- Bridges two bolts and pushes a valve's gland down on its packing.
- Datum: the flange's underside, on the stem's axis.
- Gland: 44 mm across, domed to a 36 mm radius centred 29.4 mm below the datum. The flange must seat on it even when slightly tilted.
- Stem: 28 mm, passing through with room to spare.
- Bolts: two M12, 48 mm either side of the axis, ending 34 mm above the datum. Each carries a washer 20 x 2 mm and a nut 21 mm across flats and 12.3 mm high.
- Yoke arms: 38 mm from the axis, at right angles to the line of bolts. The flange slides up between them for repacking.
- Force: 8 kN a bolt; it must survive twice that without yielding.
- Outdoors, near hot pipework.
- Needed: 1,500 a year.

The flange is a short beam, loaded at its ends and held up in the middle, where the stem's hole weakens it. Across the 32 mm bore, a plain 16 mm plate would see about 200 MPa at 8 kN a bolt, and 400 at double, too much for cast steel. A boss 10 mm high, 58 mm long across the beam, brings that to about 95 and 190 MPa. The ears stay 16 mm thick, so the nuts still find full thread.

The waist is 70 mm wide and clears the arms by 3 mm a side. Underneath, a 30 degree cone 42 mm across sits on the dome and lets the flange tilt. Ear holes are 13.5 mm for the same reason.

The waisted outline with rounded edges suits lost-wax casting in steel; only the bores and the seat are machined. It is painted.

CAD program (FreeCAD, mm):

```python
"""Gland flange."""

import math

import FreeCAD as App
import Part
from FreeCAD import Vector

PIN_X = 48
GLAND_SEAT_D = 42
GLAND_SEAT_ANGLE = 30
GLAND_FLANGE_T = 16
EAR_R = 17
GLAND_FLANGE_EDGE = 3
GLAND_FLANGE_W, GLAND_FLANGE_BORE, EAR_HOLE_D = 70, 32, 13.5
GLAND_BOSS_L, GLAND_BOSS_W, GLAND_BOSS_H, GLAND_BOSS_BLEND = 58, 40, 10, 2  # stiffens the flange across its bore


def gland_flange_blank():
    waist_r = GLAND_FLANGE_W / 2
    turn = math.acos((waist_r - EAR_R) / PIN_X)
    ear_x, ear_y = PIN_X + EAR_R * math.cos(turn), EAR_R * math.sin(turn)
    waist_x, waist_y = waist_r * math.cos(turn), waist_r * math.sin(turn)
    outline = Part.Wire([
        Part.Arc(Vector(ear_x, -ear_y, 0), Vector(PIN_X + EAR_R, 0, 0), Vector(ear_x, ear_y, 0)).toShape(),
        Part.makeLine(Vector(ear_x, ear_y, 0), Vector(waist_x, waist_y, 0)),
        Part.Arc(Vector(waist_x, waist_y, 0), Vector(0, waist_r, 0), Vector(-waist_x, waist_y, 0)).toShape(),
        Part.makeLine(Vector(-waist_x, waist_y, 0), Vector(-ear_x, ear_y, 0)),
        Part.Arc(Vector(-ear_x, ear_y, 0), Vector(-PIN_X - EAR_R, 0, 0), Vector(-ear_x, -ear_y, 0)).toShape(),
        Part.makeLine(Vector(-ear_x, -ear_y, 0), Vector(-waist_x, -waist_y, 0)),
        Part.Arc(Vector(-waist_x, -waist_y, 0), Vector(0, -waist_r, 0), Vector(waist_x, -waist_y, 0)).toShape(),
        Part.makeLine(Vector(waist_x, -waist_y, 0), Vector(ear_x, -ear_y, 0)),
    ])
    flange = Part.Face(outline).extrude(Vector(0, 0, GLAND_FLANGE_T))
    rims = [e for e in flange.Edges if e.BoundBox.ZLength < 0.01]
    flange = flange.makeFillet(GLAND_FLANGE_EDGE, rims)

    r = GLAND_BOSS_W / 2
    end_y = GLAND_BOSS_L / 2 - r
    z = GLAND_FLANGE_T
    slot = Part.Wire([
        Part.makeLine(Vector(r, -end_y, z), Vector(r, end_y, z)),
        Part.Arc(Vector(r, end_y, z), Vector(0, end_y + r, z), Vector(-r, end_y, z)).toShape(),
        Part.makeLine(Vector(-r, end_y, z), Vector(-r, -end_y, z)),
        Part.Arc(Vector(-r, -end_y, z), Vector(0, -end_y - r, z), Vector(r, -end_y, z)).toShape(),
    ])
    boss = Part.Face(slot).extrude(Vector(0, 0, GLAND_BOSS_H))

    around_boss = App.BoundBox(
        -GLAND_BOSS_W / 2 - 1, -GLAND_BOSS_L / 2 - 1, GLAND_FLANGE_T - 1,
        GLAND_BOSS_W / 2 + 1, GLAND_BOSS_L / 2 + 1, GLAND_FLANGE_T + GLAND_BOSS_H + 1,
    )
    blank = flange.fuse(boss)
    blends = [e for e in blank.Edges if around_boss.isInside(e.BoundBox) and e.BoundBox.ZLength < 0.01]
    return blank.makeFillet(GLAND_BOSS_BLEND, blends)


height = GLAND_FLANGE_T + GLAND_BOSS_H
seat_r = GLAND_SEAT_D / 2
bore = Part.makeCylinder(GLAND_FLANGE_BORE / 2, height)
seat = Part.makeCone(seat_r, 0, seat_r * math.tan(math.radians(GLAND_SEAT_ANGLE)))
ear_holes = [Part.makeCylinder(EAR_HOLE_D / 2, height, Vector(x, 0, 0)) for x in (PIN_X, -PIN_X)]

result = gland_flange_blank().cut(bore).cut(seat)
for hole in ear_holes:
    result = result.cut(hole)

Part.show(result)
```
